A 5 ml syringe moves the stick of a toy excavator. It lies above the boom, and this part holds it there by its nozzle end.

Datum: nozzle axis, which passes square through the part.
- Two boom plates, 3 mm thick, inner faces 18 mm apart, have slots 4.2 × 3.05 mm centred 19 mm below the axis. Their top edges there are 13.5 mm below it. Down to 42 mm below, the space between them is free.
- In front stands the syringe's collar, 10.4 mm in diameter. Behind are the wings of its hose fitting, 13 mm across and 1.5 mm thick, lying level across the boom. They leave 3.4 mm between them.
- The fitting's 6.7 mm hub passes through, with two lugs, 7.8 mm across and 2.7 mm wide, set square to the wings.

The syringe pushes back with up to 45 N, pulls with about 10 N, and rocks by 3° about the line of the wings. A 3 mm backing layer of the same material, 11 mm wide between the boom plates, will be glued behind this part, from 1.2 mm to 33 mm below the axis, with a notch of 8 mm diameter about the axis to clear the hub. Quantity: 1,500 a year.

The 3.4 mm between collar and wings settles the thickness: 3 mm board, with 0.4 mm left for rocking. Laser-cut MDF does it.

The shape is a keyhole. A ring of 10 mm radius gives the collar a full seat. An 11 mm neck drops from it to a body 18 mm wide that fills the gap between the boom plates. Fillets of 3 mm ease the corners between ring and neck.

The hole is 7 mm round with an 8.1 × 3 mm slot across it, so the fitting's lugs pass through before it is locked.

At 45 N and 19 mm the moment is 855 N·mm. Two 4 mm tabs alone would let the plate tip, so the body runs on to 22 mm below them and is glued to both boom plates along its edges. The neck is free down to the boom plates' top edges, where 45 N × 13.5 mm makes 608 N·mm. With the backing layer it is 11 × 6 mm there and sees 9 MPa; alone it would see 37 MPa, about all that MDF can bear.

CAD program (CadQuery, mm):

```python
"""Stick syringe mount. Origin on the nozzle axis, in the middle of the board; x points up from the boom, z along the axis."""

import cadquery as cq

T = 3
TAB_LEAD = 0.4
SIDE_PLAY = 0.5  # between a boom plate and the stick's plate inside it
STICK_GAP = 11
BOOM_GAP = STICK_GAP + 2 * (T + SIDE_PLAY)
LUG_W = 11
MOUNT_OFFSET, MOUNT_RING_R, MOUNT_NECK, MOUNT_TAB = 19, 10, STICK_GAP, 4
MOUNT_HEEL = 22  # below the tabs' middle, glued between the boom plates
FITTING_PLAY = 0.3
LUER_THREAD = 7.8
HUB_D = 6.7
LOCK_LUG_W = 2.7


def tabs(length, width):
    """Tabs with a lead-in, on both sides of a cross plate: the ends of one bar across it."""
    return cq.Workplane("XY").box(length, width + 2 * T, T).edges("|Z").chamfer(TAB_LEAD)


def fitting_hole():
    """For a fitting's hub, with a notch along x for each of its lugs."""
    return (
        cq.Workplane("XY")
        .circle((HUB_D + FITTING_PLAY) / 2)
        .extrude(T, both=True)
        .union(cq.Workplane("XY").box(LUER_THREAD + FITTING_PLAY, LOCK_LUG_W + FITTING_PLAY, 2 * T))
    )


def ring_on_neck(length):
    """The upper part of a syringe mount. Origin at the nozzle."""
    return (
        cq.Workplane("XY")
        .box(length, MOUNT_NECK, T, centered=(False, True, True))
        .translate((-length, 0, 0))
        .union(cq.Workplane("XY").circle(MOUNT_RING_R).extrude(T / 2, both=True))
        .edges("|Z")
        .edges(cq.selectors.BoxSelector((-MOUNT_RING_R, -MOUNT_NECK, -T), (0, MOUNT_NECK, T)))
        .fillet(T)
    )


def keyhole(gap):
    """A cross plate that stands up from the boom and holds a syringe clear of it. Origin at the nozzle."""
    return (
        cq.Workplane("XY")
        .box(LUG_W / 2 + MOUNT_HEEL, gap, T, centered=(False, True, True))
        .translate((-MOUNT_OFFSET - MOUNT_HEEL, 0, 0))
        .union(tabs(MOUNT_TAB, gap).translate((-MOUNT_OFFSET, 0, 0)))
        .union(ring_on_neck(MOUNT_OFFSET))
        .cut(fitting_hole())
    )


result = keyhole(BOOM_GAP)
```
